Design the seal for a cleaning opening in the upright wall of a 100-litre hydraulic oil tank. It lies between a flat steel ring, 200 outside and 140 inside, and a flat steel cover 200 across and 6 thick; eight M8 screws on a 174 circle draw them together. The tank holds mineral oil up to 0.4 m deep, and its breather lets the air inside reach 0.2 bar. Ring and cover are laser-cut plate, not machined. Crews open the cover underground for cleaning. There are two openings on each machine, so 120 seals a year.

The pressure is low, under 0.25 bar with the oil's head, but the faces are plain plate and the screws stand 67 apart. The seal must therefore follow small waves, which calls for a soft flat gasket and not a ring in a groove.

NBR withstands mineral oil. At 2 mm thick it is pressed down by 0.4, a fifth of its thickness, and can fill uneven spots of a few tenths.

Its outline matches the ring, 200 by 140. The screw holes are 9, so a band 12.5 wide stays unbroken between them and the oil. The screws pass through the gasket and hold it in place while the cover goes on, which helps on an upright wall. It is cut by laser from sheet; 120 a year don't pay for a cutting die.

CAD program (CadQuery, mm):

```python
"""Cover gasket."""

import cadquery as cq

CLEAR = {6: 6.6, 8: 9, 10: 11, 12: 13.5, 16: 17.5, 20: 22, 24: 26}  # ISO 273 medium
HAND_HOLE_D = 140
LID_D = 200
LID_PCD = 174
LID_BOLTS = 8
GASKET_T = 2

gasket = (
    cq.Workplane("XY")
    .circle(LID_D / 2)
    .circle(HAND_HOLE_D / 2)
    .extrude(GASKET_T)
    .faces(">Z")
    .workplane(origin=(0, 0, GASKET_T))
    .polarArray(LID_PCD / 2, 0, 360, LID_BOLTS)
    .hole(CLEAR[8])
)

result = gasket
```
